A pipetting robot has upright shafts that carry its tools and bring air or vacuum to them. One design must serve three positions.

- Each shaft is held in an arm 10 mm thick, with a 9.555 mm bore and an M4 set screw. The arm's middle lies 76, 143 or 151 mm above the shaft's lower end.
- At least 20 mm must stand above the arm, to keep the air fitting clear of it.
- Above the arm is a bush of 10 mm bore, which the shaft or its fitting passes through.
- Top: an air fitting with an M6 stud 5 mm long.
- Bottom: a tool with an M6 stud 8 mm long. The third shaft is bonded instead into a 9.6 mm socket 9 mm deep.
- Air inside, with stud and fitting in place: 1.3 mL at most, since it blurs small doses.
- Axial load: 55 N at peak. Humid laboratory air.
- 300 a year.

The highest clamping point sets the length. The arm's top is at 151 + 5 = 156 mm, and 180 mm leaves 24 above it. The other two positions then have more than they need, and one part serves all three.

I take precision 304 tube of 9.525 mm outside, which slides into the 9.555 bore with 0.03 of play and needs no turning along its length. It is faced, drilled and tapped M6 x 10 at both ends.

The air limit settles the bore. At 2.725 mm, the 153 mm between the drilled ends holds 0.89 mL, and the thread ends add about 0.25, so 1.15 mL in all. A 3 mm bore would already give 1.33. Strength doesn't decide anything: beside the thread 43 mm² of steel is left, and 55 N puts 1.3 MPa on it.

CAD program (CadQuery, mm):

```python
"""Long shaft."""

import cadquery as cq

PITCH = {2.5: 0.45, 3: 0.5, 4: 0.7, 5: 0.8, 6: 1, 8: 1.25}

SHAFT = 9.525
LONG_SHAFT = 180
LONG_SHAFT_BORE = 2.725  # thick-walled tube, which keeps the 1 mL pipette's air cushion small


def tapped(d, depth):
    """A thread; a blind one is drilled two pitches deeper."""
    core, floor = (d - PITCH[d]) / 2, depth + 2 * PITCH[d]
    return (
        cq.Workplane("XZ")
        .polyline([(0, 0), (d / 2, 0), (d / 2, depth), (core, depth), (core, floor), (0, floor + 0.6 * core)])
        .close()
        .revolve(360, (0, 0), (0, 1))
    )


length = LONG_SHAFT
bore = LONG_SHAFT_BORE

thread = tapped(6, 10)

result = (
    cq.Workplane("XY")
    .circle(SHAFT / 2)
    .circle(bore / 2)
    .extrude(length)
    .cut(thread)
    .cut(thread.mirror("XY", (0, 0, length / 2)))
)
```
